- Reaches forward from a lamp post to carry a light bar over a mirror.
- Datum: midway between the post's two M4 screws, on the post's head.
- Post: head 39.7 x 15.7 mm. The screws come from below at ±14 and reach 6 up. A key 17 wide and 9.1 high stands 5.3 to 7.7 behind the datum.
- Bar: 10 high, rear face 68 in front. At 5.5 height it has M2.5 threads at ±6, 4 mm holes at ±15 in a 4 mm wall, and a 3.5 mm lead hole in the middle.
- The bar's socket-head screws are 8 long and must be driven straight from behind.
- A 3.4 mm lead comes up at the datum through a grommet for a 5 mm hole in a 1.5 mm panel.
- A flat lid, 37.5 x 73.5 x 0.8, closes the top.
- Load: 50 N down on the bar, 150 to one side.
- Splashes; chrome finish. 10,000 a year.

The knock twists the arm with 7.5 N m, and an open top is weak in torsion. So the trough has 4 mm side walls on a 2.5 mm floor. Shear is about 7,500 x 4 / 490 = 61 MPa, which die-cast zinc stands. Casting also gives the spigots and pockets, and the skin polishes for chrome.

The body is 76 long, 40 wide and 10 high, and its front is square to seat the bar. Two spigots 3.9 across and 3.5 long enter the bar's outer holes and keep it level, so the small screws only hold it on.

The rear wall is open over 17 mm. A driver passes through in line with the screws at ±6, and the post's key later fills the gap. Inside the front wall, square seats 5.5 wide take the screw heads.

Solid bosses hold the M4 threads. Between them the floor is thinned to 1.5 for the grommet. A 0.8 mm rebate sets the lid flush.

The part in CadQuery (millimetres):

```python
"""Arm."""

import math
import cadquery as cq

BAR_H = 10
LIP = 1.2
BAR_ROOF = 2
SLOT_H = 1.8
ROOM_H = BAR_H - BAR_ROOF - LIP - SLOT_H
ROOM_Z = BAR_H - BAR_ROOF - ROOM_H / 2
ARM_W = 40
ARM_L = 76
POST_D = 16
CAST_R = 1.2
CAST_WALL = 2
ARM_WALL = 4
ARM_FLOOR = 2.5
CORE_DRAFT = 2.2
DRAFT = 1
LID_T = 0.8
LID_RIM = 1
LAMP_SCREW = 4
LAMP_BOSS = 8
LAMP_XS = (-14, 14)
BAR_SCREW, BAR_HOLE, BAR_XS, BAR_SEAT = 2.5, 2.9, (-6, 6), 5.5
SPIGOT_HOLE, SPIGOT_PLAY, SPIGOT_L, SPIGOT_XS = 4, 0.1, 3.5, (-15, 15)  # the arm's spigots keep the bar level
KEY_W, KEY_T, KEY_PLAY = 17, 2.4, 0.1  # the post's key shuts the gap in the arm's rear through which the bar's screws are driven
LEAD_HOLE = 3.5
LEAD_WAY = 9
GROMMET_HOLE = 5
GROMMET_T = 1.5
ARM_FRONT = ARM_L - POST_D / 2


def slope(height, angle):
    return height * math.tan(math.radians(angle))


def drafted(length, width, radius, z, depth, draft, y=0):
    """A rounded block that points down from its face at z and narrows with depth."""
    face = cq.Sketch().rect(length, width).vertices().fillet(radius)
    plane = cq.Plane(origin=(0, y, z), xDir=(1, 0, 0), normal=(0, 0, -1))
    return cq.Workplane(plane).placeSketch(face).extrude(depth, taper=draft)


def arm_body():
    """The arm's outside, over the middle of the post; its front is square to seat the bar."""
    body = drafted(ARM_W, ARM_L + POST_D, CAST_R, BAR_H, BAR_H, DRAFT, -ARM_L / 2)
    front = cq.Workplane("XY", origin=(0, -ARM_FRONT - ARM_L / 2, 0)).box(2 * ARM_W, ARM_L, 4 * BAR_H)
    return body.cut(front)


ARM_MID, ARM_LEDGE, KEY_Y = (POST_D - ARM_L) / 2, BAR_H - LID_T, (POST_D - KEY_T) / 2 - 0.3


def arm_hollow():
    """A trough between stiff walls, a bay for the lead between the screws' bosses, and a slot that cores the rear."""
    trough, rear = ARM_FRONT - ARM_WALL - LAMP_BOSS / 2, (POST_D - LAMP_BOSS) / 2 - CAST_WALL
    pockets = [(ARM_W - 2 * ARM_WALL, trough, -(trough + LAMP_BOSS) / 2), (2 * LAMP_XS[1] - LAMP_BOSS, POST_D - 2 * CAST_WALL, 0),
               (ARM_W - 2 * CAST_WALL, rear, (LAMP_BOSS + rear) / 2)]
    hollow = cq.Workplane("XY")
    for width, length, y in pockets:
        hollow = hollow.add(drafted(width, length, 0.9, ARM_LEDGE, ARM_LEDGE - ARM_FLOOR, CORE_DRAFT, y))
    return hollow.combine()


floor_edges = cq.selectors.BoxSelector((-ARM_W, -ARM_L, ARM_FLOOR - 0.01), (ARM_W, POST_D, ARM_FLOOR + 0.01))
arm = (
    arm_body()
    .cut(drafted(ARM_W - 2 * LID_RIM, ARM_L - 2 * LID_RIM, 0.8, BAR_H, LID_T, CORE_DRAFT, ARM_MID))
    .cut(arm_hollow())
    .edges(floor_edges)
    .fillet(0.5)
)

gap = KEY_W + 2 * (KEY_PLAY + slope(BAR_H, CORE_DRAFT))
arm = arm.cut(drafted(gap, gap, 0.9, BAR_H, BAR_H, CORE_DRAFT, KEY_Y + (KEY_W - KEY_T) / 2))

# square seats for the screws' heads
seats = (
    cq.Workplane("XY", origin=(0, ARM_WALL - ARM_FRONT, ROOM_Z - BAR_SCREW))
    .pushPoints([(x, 0) for x in BAR_XS])
    .box(BAR_SEAT, 1, ARM_LEDGE - ROOM_Z + BAR_SCREW, centered=(True, False, False))
)
arm = arm.cut(seats)

arm = (
    arm.copyWorkplane(cq.Workplane("XY", origin=(0, 0, BAR_H)))
    .pushPoints([(x, 0) for x in LAMP_XS])
    .hole(LAMP_SCREW)
    .copyWorkplane(cq.Workplane("XY", origin=(0, 0, ARM_FLOOR)))
    .pushPoints([(0, 0)])
    .cboreHole(GROMMET_HOLE, LEAD_WAY, ARM_FLOOR - GROMMET_T)
)

front = cq.Workplane("XZ", origin=(0, -ARM_FRONT, ROOM_Z))
arm = (
    arm.copyWorkplane(front)
    .pushPoints([(0, 0)])
    .hole(LEAD_HOLE, 2 * ARM_WALL)
    .copyWorkplane(front)
    .pushPoints([(x, 0) for x in BAR_XS])
    .hole(BAR_HOLE, 2 * ARM_WALL)
)
for x in SPIGOT_XS:
    spigot = (
        cq.Workplane("XZ", origin=(x, -ARM_FRONT, ROOM_Z))
        .circle((SPIGOT_HOLE - SPIGOT_PLAY) / 2)
        .extrude(SPIGOT_L, taper=DRAFT)
    )
    arm = arm.union(spigot)

result = arm
```
